Background: a roll joint in a bench arm has a socket and a rotor, and this part joins them. Lengths are from the socket's back face.

- Socket: 13 mm bore, 13 mm long. Its back mouth is countersunk at 45 degrees, 17.4 mm wide. The part is pushed in there, over a ledge 7.0 mm from the axis.
- Rotor: blind seat 12.8 mm across, from 13 to 18.6 mm, with a flat 5.3 mm from the axis. It is glued, and a 5 x 2 mm cross pin at 15.8 mm passes square to that flat.
- Lock screw: radial at 6.5 mm, 45 degree cone with a 3.4 mm flat, whose tip stands 5.3 mm from the axis. It must draw the rotor against the socket.
- With the lock screw out, the rotor must stay on.
- Loads: 0.2 N m in roll, and 22 N sideways at 36 mm.
- 100 a year, no tooling; up to 35 °C.

The journal is 12.6 mm, free to turn in the bore. A 15 mm head with a 45 degree underside sits in the countersink and keeps the rotor on when the lock screw is out. One side of the head is cut flat at 6.5 mm from the axis, so that it passes the ledge on the way in.

For the lock there is a groove with 45 degree flanks. It is set so that the cone touches only the flank toward the head, which pulls the rotor against the socket. The floor lies 0.6 mm below the tip.

The groove leaves a 9.4 mm neck. The side load makes 0.5 N m at the socket's face (22 N x 23 mm), so the neck sees at most about 6 MPa.

The end has a flat at 5.2 mm to set its angle in the rotor, and a slot for the pin. It is printed in PLA standing on its head, so the journal comes out round, and solid, because it bends across the layers.

The part in FreeCAD (millimetres):

```python
"""Axle. The adapter's axle, along z from the socket's back. It is a piece of its own so that the rotor prints flat."""

import FreeCAD as App
import Part
from FreeCAD import Vector

PLAY = 0.2  # a side, taken off the shaft
GLUE_GAP = 0.1  # a side
EDGE = 0.4  # chamfer on bed edges and lead-ins
LOCK_TIP_D = 3.4
AXLE_BITE = 1  # how deep the lock screw's tip stands in the groove
TIP_ROOM = 0.6  # at the groove's floor, and twice that at its idle flank, as the screw gives way in its thread
ADAPTER_L = 13  # keeps the rotor 0.7 clear of the lock's knob
AXLE_D = 13
AXLE_HEAD_D = 15  # sunk in the socket's back, so that the rotor stays on with the lock screw out
AXLE_RIM = 0.8  # from the socket's back to the head's cone
PEG_L = 5.6  # the axle's end in the rotor
PEG_FLAT = 5.2  # from its axis
PIN_T = 2
PIN_W = 5


def lock_groove(d, z, bite):
    """The outline of the groove in the axle, for a lock screw at z whose cone bears on the lower flank."""
    r, half = d / 2 - PLAY, LOCK_TIP_D / 2
    floor = r - bite - TIP_ROOM
    return [(r, z - half - bite), (floor, z - half + TIP_ROOM), (floor, z + half + TIP_ROOM), (r, z + half + bite + 2 * TIP_ROOM)]


r, head, end = AXLE_D / 2 - PLAY, AXLE_HEAD_D / 2, ADAPTER_L + PEG_L

# drawn on the -x side, so that the seam falls on the side of the flats
outline = [(0, PLAY), (head, PLAY), (head, AXLE_RIM), (r, AXLE_RIM + head - r), *lock_groove(AXLE_D, ADAPTER_L / 2, AXLE_BITE), (r, end), (0, end)]
points = [Vector(-x, 0, z) for x, z in outline]
profile = Part.Face(Part.makePolygon(points + points[:1]))
axle = profile.revolve(Vector(0, 0, 0), Vector(0, 0, 1), 360)

flat = [(-head, ADAPTER_L - head + PEG_FLAT), (-PEG_FLAT, ADAPTER_L), (-PEG_FLAT, end + 1), (-head, end + 1)]
points = [Vector(x, -head, z) for x, z in flat]
peg_flat = Part.Face(Part.makePolygon(points + points[:1])).extrude(Vector(0, 2 * head, 0))
# a flat on the head passes over the socket's ledge
head_flat = Part.makeBox(head - r, 2 * head, ADAPTER_L, Vector(-head - PLAY, -head, 0))
axle = axle.cut(peg_flat).cut(head_flat).removeSplitter()

axle = axle.makeChamfer(EDGE, [e for e in axle.Edges if e.BoundBox.ZMin > end - 0.01])

slot_w, slot_t = PIN_W + 2 * GLUE_GAP, PIN_T + 2 * GLUE_GAP
slot = Part.makeBox(AXLE_D, slot_w, slot_t, Vector(-AXLE_D / 2, -slot_w / 2, ADAPTER_L + PEG_L / 2 - slot_t / 2))

result = axle.cut(slot).removeSplitter()
Part.show(result)
```
